The drone's fuselage is two ABS shells, glued along a level seam over plywood frames. One member along each side backs the seam, spaces the frames and helps to tie the engine's firewall to them.

Datum: nose face and centre plane, at seam level.

- Inner skin, distance aft: half width, in mm: 15: 133; 62: 137.5; 250: 146.5; 500: 148.5; 800: 134.5; 1,050: 108.5; 1,400: 74.5; 1,800: 46.5; 1,941: 39. Ahead of 62 mm it belongs to the ABS nose cap, which is cemented to this member.
- ABS battens, 6 mm high and 4 mm wide, lie above and below this member from 56 mm aft, and widen the seam's lap on each shell from 2 to 8 mm. At the skin the frames' slots open to 16.4 mm for them.
- Frames, front face × thickness: 56 × 12, 304 × 12, 420 × 6, 645 × 12, 782 × 12, 1,085 × 6, 1,490 × 6, 1,859 × 12, 1,935 × 6. Each has a slot 4.2 mm high, open outward, with its floor 9.3 mm inside the skin.
- Firewall: from 2.6 to 14.6 mm aft, with a 4.2 mm high slot from 100 mm off centre to its edge.
- Engine pull on this member: 100 N.
- Skin temperature −10 to 60 °C.
- 400 a year.

Temperature settles the material. A wooden strip 1.94 m long would grow nearly 6 mm less than the shells over 40 K and tear at the seam. ABS grows with them and can be solvent-cemented to them.

I have it routed flat from 4 mm sheet, to suit the 4.2 mm slots; under a laser, ABS melts and gives off hydrogen cyanide. The outer edge follows the flank, so nothing has to be bent into place. The strip is 12 mm wide.

At each of the nine frames a notch 3 mm deep, 0.2 mm wider than the frame, interlocks with the frame's slot. This fixes the frame's station without a jig and leaves 9 mm of strip. Only the last notch runs out at the strip's end and stops its frame from moving forward, not aft: hold that frame against it until the glue sets.

The notches are drawn with sharp corners. A 2 mm cutter would leave them round and hold the frames off, so before the strip is made each corner needs a relief cut 1 mm into the notch's side wall, which spares the 9 mm.

Ahead of the first frame the strip widens into a gusset. Its tenon, 20 mm wide and 11 mm long, enters the firewall. The engine's 100 N gives 100/(20 × 4) = 1.3 MPa there. The weak place is the 9 mm left at the first notch, whose middle lies 22 mm outboard of the tenon's. Alone it would see 100/(9 × 4) + 100 × 22/(4 × 9²/6) = 44 MPa, about all that ABS can bear, and too much at 60 °C. So the gusset's outer edge must be cemented to the nose cap over its full 41 mm. That joint takes the pull at 100/(41 × 4) = 0.6 MPa and the moment at 100 × 25/(4 × 41²/6) = 2.2 MPa.

CAD program (build123d, mm):

```python
"""Longeron. Of ABS like the shells, so that it grows with them. Ahead of the nose frame it widens to a gusset with a tenon for the firewall."""

from build123d import *

BOND = 0.1
PLY, HEAVY_PLY = 6, 12
TAB_PLAY = 0.1  # each side of a tab or in a slot
HULL = [(-2125, 33, 33, 43), (-1800, 49, 57, 60), (-1400, 77, 87, 72), (-1050, 111, 114, 78), (-800, 137, 131, 82),
        (-500, 151, 143, 85), (-250, 149, 143, 77), (-62, 140, 139, 65), (0, 134, 135, 60)]
WALL = 2.5
SHELL_FRONT = -62
FIREWALL = (-WALL - BOND, HEAVY_PLY)
NOSE_FRAME = (SHELL_FRONT + HEAVY_PLY / 2, HEAVY_PLY)
FRONT_FRAME = (-304, HEAVY_PLY)
TANK_CRADLE = (-420, PLY)
WING_FRAME = (-645, HEAVY_PLY)
REAR_FRAME = (-782, HEAVY_PLY)
BAY_FRAME = (-1085, PLY)
BOOM_FRAME = (-1490, PLY)
PIN_FRAME = (-1859, HEAVY_PLY)
TAIL_FRAME = (-1935, PLY)
LONGERON_W = 12
LONGERON_T = 4
LONGERON_NOTCH = 3
NOTCHED_FRAMES = (NOSE_FRAME, FRONT_FRAME, TANK_CRADLE, WING_FRAME, REAR_FRAME, BAY_FRAME, BOOM_FRAME, PIN_FRAME, TAIL_FRAME)
FIREWALL_TENON_L = 11
GUSSET_Y = (100, 120)


def smooth(rows, x):
    """The row at x on a smooth curve through the given rows."""
    k = max(0, min(len(rows) - 2, sum(r[0] <= x for r in rows) - 1))
    a, b = rows[k:k + 2]
    h = b[0] - a[0]
    t = (x - a[0]) / h

    def slope(j, i):
        p, q = rows[max(j - 1, 0)], rows[min(j + 1, len(rows) - 1)]
        return (q[i] - p[i]) / (q[0] - p[0])

    return [(1 + 2 * t) * (1 - t) ** 2 * a[i] + t * (1 - t) ** 2 * h * slope(k, i) + t * t * (3 - 2 * t) * b[i] + t * t * (t - 1) * h * slope(k + 1, i)
            for i in range(1, len(a))]


def steps(a, b, count):
    return [a + (b - a) * k / (count - 1) for k in range(count)]


def back(frame):
    return frame[0] - frame[1]


def longeron_edge(x):
    return smooth(HULL, x)[0] - WALL - 2 * BOND


def notch_floor(frame):
    """Frame and longeron are notched into each other, which sets the frame's station."""
    return min(longeron_edge(frame[0]), longeron_edge(back(frame))) - LONGERON_W + LONGERON_NOTCH


def seam_strip(edge, rear, front, width):
    """A strip that follows the inside of the left flank."""
    xs = steps(rear, front, round((front - rear) / 50) + 2)
    with BuildSketch() as strip:
        with BuildLine():
            outer, inner = (Spline(*[(x, edge(x) - w) for x in xs]) for w in (0, width))
            Line(outer @ 0, inner @ 0)
            Line(outer @ 1, inner @ 1)
        make_face()
    return strip.sketch


end, (inner, outer) = back(FIREWALL) - BOND, GUSSET_Y
heel = (NOSE_FRAME[0] + TAB_PLAY, notch_floor(NOSE_FRAME))
with BuildPart() as longeron:
    with BuildSketch():
        add(seam_strip(longeron_edge, back(TAIL_FRAME), end, LONGERON_W))
        Polygon(heel, (heel[0], outer), (end - 4, inner), (end + FIREWALL_TENON_L, inner), (end + FIREWALL_TENON_L, outer), (end, outer), (end, heel[1]), align=None)
        for frame in NOTCHED_FRAMES:
            with Locations((frame[0] - frame[1] / 2, notch_floor(frame))):
                Rectangle(frame[1] + 2 * TAB_PLAY, LONGERON_W, align=(Align.CENTER, Align.MAX), mode=Mode.SUBTRACT)
    extrude(amount=LONGERON_T / 2, both=True)

result = longeron.part
```
